Under a two-bay SFP+ cage, the gap to the card's bracket has to be bridged electrically, and the modules' undersides earthed, without hindering the latches. The cage floor is 0.3 thick. Taking x from its front edge and y from the middle, it has a latch tongue 6 wide at y ±7.75, free back to x 12.8, that swings down in use. The bracket, 0.86 thick and centred at x 3.0, leaves 0.55 below the floor and is slid on from the front. The floor's front edge is notched 0.4 deep for 6.35 to each side of each tongue's middle, and there the part may wrap round it. Lips that join floor to walls begin at y ±14.1. Spot welding to the floor's underside is possible. The yearly number is 20,000.

The latches leave only narrow strips of floor to work on, so the contact is split into four leaves, 2.6 wide, one at each side of each tongue. All four hang on one band, which makes a single piece to place and weld.

The band runs behind the tongues to x 14.3 and is cut away round them with 0.3 to spare at each side, so the latches swing freely. It is 27.9 wide and stays inside the lips.

Phosphor bronze foil, 0.07 thick, is stamped with the leaves along the strip, then nickel-plated. Each leaf arches 0.9 below the floor. In a 0.55 gap it is squeezed 0.35 and presses with about 0.24 x 2.6 = 0.6 N. It then hooks round the notched front edge and rises 0.45 into the bay to touch the module. The continuous hook gives the bracket a ramp to slide over.

No leaf can stand under a tongue, so a slot stays open there.

CAD program (FreeCAD, mm):

```python
"""EMI floor spring: four leaves under the cage floor, one at each side of each latch tongue."""

from math import radians, tan
import FreeCAD as App
import Part
from FreeCAD import Vector

KEY_X = 57.15
BRACKET_T = 0.86
BRACKET_X = KEY_X - 59.05 + BRACKET_T
BAY_H = 8.95
BAY_PITCH = 15.5
CAGE_X = -4.5
STRIP_T = 0.25
SLIT = 0.3
TILT = 1.5
BAYS = (-BAY_PITCH / 2, BAY_PITCH / 2)
CAGE_H = BAY_H + 2 * STRIP_T
FLOOR_T = 0.3
FLOOR_Z = STRIP_T - FLOOR_T
TONGUE_W = 6
TONGUE_L = 12.5
FOIL_T, ARCH_ROOT, ARCH_RISE = 0.07, 8.5, 0.9
CREST_X = BRACKET_X - BRACKET_T / 2 - CAGE_X - CAGE_H / 2 * tan(radians(TILT))
HOOK_X, HOOK_H, HOOK_NOTCH = 0.2, 0.4, 0.4
FINGER_TIP = 8
FINGER_IN = 0.45
FLOOR_LEAF_Y = 4.9
FLOOR_LEAF_W = 2.6
FLOOR_BAND_X = 14.3


def strip(points, t, r):
    """Section of a strip t thick along the corners of its middle line, bent at inside radius r."""
    corners = [Vector(u, v, 0) for u, v in points]
    dirs = [(b - a).normalize() for a, b in zip(corners, corners[1:])]
    normals = [Vector(-d.y, d.x, 0) for d in dirs]
    radius = r + t / 2

    # points of the middle line with their normals: start, three for each bend, end
    middle = [(corners[0], normals[0])]
    for p, d0, d1, n0, n1 in zip(corners[1:], dirs, dirs[1:], normals, normals[1:]):
        turn = radius if d0.cross(d1).z > 0 else -radius
        setback = radius * tan(d0.getAngle(d1) / 2)
        start, end = p - d0 * setback, p + d1 * setback
        n = (n0 + n1).normalize()
        middle += [(start, n0), (start + n0 * turn - n * turn, n), (end, n1)]
    middle.append((corners[-1], normals[-1]))

    left = [p + n * (t / 2) for p, n in middle]
    right = [p - n * (t / 2) for p, n in reversed(middle)]
    section = []
    for side, other in ((left, right), (right, left)):
        for i in range(1, len(side) - 1, 3):
            section.append(Part.LineSegment(side[i - 1], side[i]))
            section.append(Part.Arc(side[i], side[i + 1], side[i + 2]))
        section.append(Part.LineSegment(side[-2], side[-1]))
        section.append(Part.LineSegment(side[-1], other[0]))
    return Part.Face(Part.Wire([curve.toShape() for curve in section]))


def emi_leaf(wall):
    """Section of a leaf, from the underside of the floor, whose thickness is wall: it arches down to the bracket, hooks round the mouth and arches again inside the bay."""
    t = FOIL_T
    return strip([(ARCH_ROOT + SLIT, t / 2), (ARCH_ROOT, t / 2), (CREST_X, ARCH_RISE - t / 2), (HOOK_X, -t / 2), (HOOK_X, -HOOK_H),
                  ((HOOK_NOTCH + FINGER_TIP) / 2, t / 2 - wall - FINGER_IN), (FINGER_TIP, -wall - t)], t, 2 * t)


edge = BAYS[1] + FLOOR_LEAF_Y + FLOOR_LEAF_W / 2
tongues = [
    Part.makeBox(TONGUE_L + SLIT, TONGUE_W + 2 * SLIT, FOIL_T,
                 Vector(0, y - TONGUE_W / 2 - SLIT, FLOOR_Z - FOIL_T))
    for y in BAYS
]
band = Part.makeBox(FLOOR_BAND_X - ARCH_ROOT - SLIT, 2 * edge, FOIL_T,
                    Vector(ARCH_ROOT + SLIT, -edge, FLOOR_Z - FOIL_T))
for tongue in tongues:
    band = band.cut(tongue)

leaves = []
for y in [y + side * FLOOR_LEAF_Y for y in BAYS for side in (-1, 1)]:
    leaf = emi_leaf(FLOOR_T).extrude(Vector(0, 0, FLOOR_LEAF_W))
    leaf.Placement = App.Placement(Vector(0, y - FLOOR_LEAF_W / 2, FLOOR_Z),
                                   App.Rotation(Vector(1, 0, 0), -90))
    leaves.append(leaf)

result = band.multiFuse(leaves).removeSplitter()
Part.show(result)
```
